- Top cover of a robot's body, under a fixed lamp column. It must shed wiped-on disinfectant and survive knocks.
- Datum: middle of the body, y rearward, z from the floor.
- Lower body: 360 x 540 outside, top edge z = 363; leave a visible seam of 1 to 2.
- Deck top z = 495, with edges bevelled 20 x 20.
- A 2 mm load-carrying seat lies directly under the deck and the long bevels. M6 button screws, heads 10.5 across, must bear on that seat at y = −145, 25 and 195.
- Touchscreen glass: 190 x 106 x 1.2, centred at y = −175, glued to the seat and flush with the deck.
- Column centred at y = 25: six M6 screws on radius 91.5, every 60° from the x axis; twelve M3 lampholder screws, in six pairs 16 apart, set square to the radius and centred on radius 90, midway between the M6 screws; and a cable grommet for a 32 hole in the middle.
- Service port: 18 wide, 10 high, standing on z = 363 at the front.
- 400 a year.

A cover with no open joints at its edges is easiest to wipe, so deck, bevels and walls come from one blank. It is 1.2 mm DC01, laser-cut and folded with eight 45° bends. The four corners are slit for folding, then welded, ground and powder coated. A pressed hood would need a large tool for only 400 a year.

The sheet's thickness equals that of the screen's glass, so glass glued to the seat below ends flush. The opening leaves 0.3 mm round it.

On the bevels the holes are 12 mm. The 10.5 mm screw heads sink through and clamp the seat, so the thin skin doesn't carry the column's load. Under the column the deck is clamped flat, with clearance holes for its screws, lampholders and leads.

The walls end at z = 364.5, a 1.5 mm seam that hides small welding errors. A 20 mm wide notch clears the service port.

The part in CadQuery (millimetres):

```python
"""Hood. One blank: the deck, four bevels and four walls. Its corners are slit, to be welded and ground"""

import math
import cadquery as cq

SKIN_T = 1.2
FRAME_T = 3
CLEAR = {3: 3.4, 4: 4.5, 5: 5.5, 6: 6.6, 8: 8.5, 12: 12.5}  # screw: clearance hole
GROMMET_D = 32
HALF_W, HALF_L = 180, 270
SEAM_Z = 363
SEAM_GAP = 1.5
DECK_Z = 495
BEVEL = 20
PORT_W = 18
PORT_H = 10
SCREEN_W = 190
SCREEN_L = 106
SCREEN_Y = -175
BEVEL_PITCH = 170
COLUMN_Y = 25
LAMPS = 6
SCREW_PORT_R = 91.5
LAMP_R = 90
HOLDER_SCREW_Y = 8
LAMP_ANGLES = [30 + 360 / LAMPS * k for k in range(LAMPS)]
RIB_ANGLES = [360 / LAMPS * k for k in range(LAMPS)]
SIDES = (1, -1)  # the robot's left is +x
ROOT_HALF = math.sqrt(0.5)


def polar(r, angle):
    return r * math.cos(math.radians(angle)), r * math.sin(math.radians(angle))


def about(centre, offsets):
    return [(centre[0] + a, centre[1] + b) for a, b in offsets]


BEVEL_YS = (-BEVEL_PITCH, 0, BEVEL_PITCH)
COLUMN_SCREWS = [polar(SCREW_PORT_R, a) for a in RIB_ANGLES]
HOLDER_SCREWS = [p for a in LAMP_ANGLES for p in about(polar(LAMP_R, a), [polar(s * HOLDER_SCREW_Y, a + 90) for s in SIDES])]


def folded(t, start, corner, end):
    """The section of a sheet folded by 45 degrees to the left. The metal lies left of the line; the bend's inside radius is t."""
    start, corner, end = cq.Vector(*start), cq.Vector(*corner), cq.Vector(*end)
    before, after = (corner - start).normalized(), (end - corner).normalized()
    m, n = [cq.Vector(0, 0, 1).cross(d) * t for d in (before, after)]
    setback = 2 * t * math.tan(math.pi / 8)
    a, b = corner - before * setback, corner + after * setback
    p = [v.toTuple()[:2] for v in (start, a, b, end, end + n, b + n, a + m, start + m)]
    return (
        cq.Workplane("XZ")
        .moveTo(*p[0])
        .lineTo(*p[1])
        .tangentArcPoint(p[2], relative=False)
        .lineTo(*p[3])
        .lineTo(*p[4])
        .lineTo(*p[5])
        .tangentArcPoint(p[6], relative=False)
        .lineTo(*p[7])
        .close()
    )


tangent, slope, knee = 2 * SKIN_T * math.tan(math.pi / 8), BEVEL / ROOT_HALF, DECK_Z - BEVEL
reach = FRAME_T + 1

hood = cq.Workplane()
for angle, half, run, lap in ((0, HALF_W, HALF_L, 0), (90, HALF_L, HALF_W, SKIN_T + 0.1)):
    short, long = run - BEVEL - tangent, run - 1.7
    upper = folded(SKIN_T, (half - BEVEL / 2, knee + BEVEL / 2), (half - BEVEL, DECK_Z), (0, DECK_Z)).extrude(short, both=True)
    lower = folded(SKIN_T, (half, knee - 4), (half, knee), (half - 1, knee + 1)).extrude(long, both=True)
    bevel = (
        cq.Workplane(cq.Plane((half, 0, knee), (0, 1, 0), (1, 0, 1)))
        .polyline([(-long, tangent), (long, tangent), (long, 1 / ROOT_HALF), (short, slope - tangent), (-short, slope - tangent), (-long, 1 / ROOT_HALF)])
        .close()
        .extrude(-SKIN_T)
    )
    wall = cq.Workplane(origin=(half - SKIN_T, 0, SEAM_Z + SEAM_GAP)).box(
        SKIN_T, 2 * (run - lap), knee - SEAM_Z - SEAM_GAP - 2 * tangent, centered=(False, True, False)
    )
    side = upper.union(bevel).union(lower).union(wall)
    for turn in (angle, angle + 180):
        hood = hood.union(side.rotate((0, 0, 0), (0, 0, 1), turn))

# windows with round corners, for the screen and the port
screen = cq.Workplane(origin=(0, SCREEN_Y, DECK_Z)).box(SCREEN_W + 0.6, SCREEN_L + 0.6, 2 * reach).edges("|Z").fillet(3.3)
port = cq.Workplane(origin=(0, -HALF_L, SEAM_Z)).box(PORT_W + 2, 2 * reach, 2 * PORT_H + 3).edges("|Y").fillet(1)
hood = hood.cut(screen).cut(port)

# holes for the column's screws, the lampholders and the leads
hood = (
    hood.copyWorkplane(cq.Workplane("XY", origin=(0, COLUMN_Y, DECK_Z)))
    .pushPoints(COLUMN_SCREWS)
    .hole(CLEAR[6], reach)
    .pushPoints(HOLDER_SCREWS)
    .hole(CLEAR[3], reach)
    .pushPoints([(0, 0)])
    .hole(GROMMET_D, reach)
)

for s in SIDES:
    on_bevel = cq.Plane((s * (HALF_W - BEVEL / 2), COLUMN_Y, DECK_Z - BEVEL / 2), (0, 1, 0), (s, 0, 1))
    hood = (
        hood.copyWorkplane(cq.Workplane(on_bevel))
        .pushPoints([(y, 0) for y in BEVEL_YS])
        .hole(12, 4)  # the screws' heads sink in, and bear on the column seat
    )

result = hood
```
